- Role: connect a ribbon to a bypass diode in a solar panel's junction box, and carry off the diode's heat.
- Datum: box centre. This piece lies on the x > 0 side; a facing one, up to 15 V different, mirrors it.
- Ribbon tail: 6 mm wide, 0.4 mm thick, centred on y = 0. It comes up from below at x = 2.5, upright as the box goes over it, and needs a free way past the plate. It is then folded toward +x and soldered on top from about x = 3.5 to 8, after the diode is in place.
- Diode: either its tab, out to x = 10.3 and y = 6.9 to 17.1, or its two feet, x = 2.4 to 4.9 at y = -9.5 and -14.5. One part must serve both.
- Plastic posts, 2.5 mm, at (28, ±16).
- Box walls at x = 47.8 and y = ±22.8.
- 14.3 A; 6 W from the diode. Buried in potting.
- 800,000 a year.

Heat sets the size and current does not: the plate nearly fills its half of the box, 44.5 x 43 mm, to spread 6 W into the potting. It is 0.8 mm copper, blanked in one die and tinned for soldering.

It starts at x = 1.5, so two facing plates stand 3 mm apart. The outline is symmetrical about y = 0, so the same part takes the diode's tab on one side or its feet on the other.

Two 1.5 mm slots free a solder tab 7 mm wide and 7.5 mm long. They hold back heat while the ribbon is soldered, so the finished diode joint stays cool. The tab still has 5.6 mm² of copper, or 2.5 A/mm².

Holes of 3 mm give the posts 0.5 mm of play before staking. Corners are rounded to 0.6 mm.

The part in build123d (millimetres):

```python
"""Terminal."""

from build123d import *

POST_X = 28
POST_Y = 16
POST_D = 2.5
TERMINAL_T, TERMINAL_W, TERMINAL_GAP, TERMINAL_END, TERMINAL_R = 0.8, 43, 3, 46, 0.6
TAB_X, TAB_ROOT, TAB_W, RELIEF_W, POST_HOLE_D = 3.5, 11, 7, 1.5, POST_D + 0.5


def terminal_plate():
    """A heat spreader. Two slots free a tab for the ribbon's tail, so that soldering leaves the rest cool."""
    with BuildSketch() as plate:
        with Locations((TERMINAL_GAP / 2, 0)):
            Rectangle(TERMINAL_END - TERMINAL_GAP / 2, TERMINAL_W, align=(Align.MIN, Align.CENTER))
        Rectangle(2 * TAB_X, TAB_W, mode=Mode.SUBTRACT)
        with GridLocations(0, TAB_W + RELIEF_W, 1, 2):
            Rectangle(2 * TAB_ROOT, RELIEF_W, mode=Mode.SUBTRACT)
        fillet(plate.vertices(), TERMINAL_R)
        with Locations((POST_X, POST_Y), (POST_X, -POST_Y)):
            Circle(POST_HOLE_D / 2, mode=Mode.SUBTRACT)
    return plate.sketch


plate = terminal_plate()
with BuildPart() as terminal:
    extrude(plate, amount=TERMINAL_T)

result = terminal.part
```
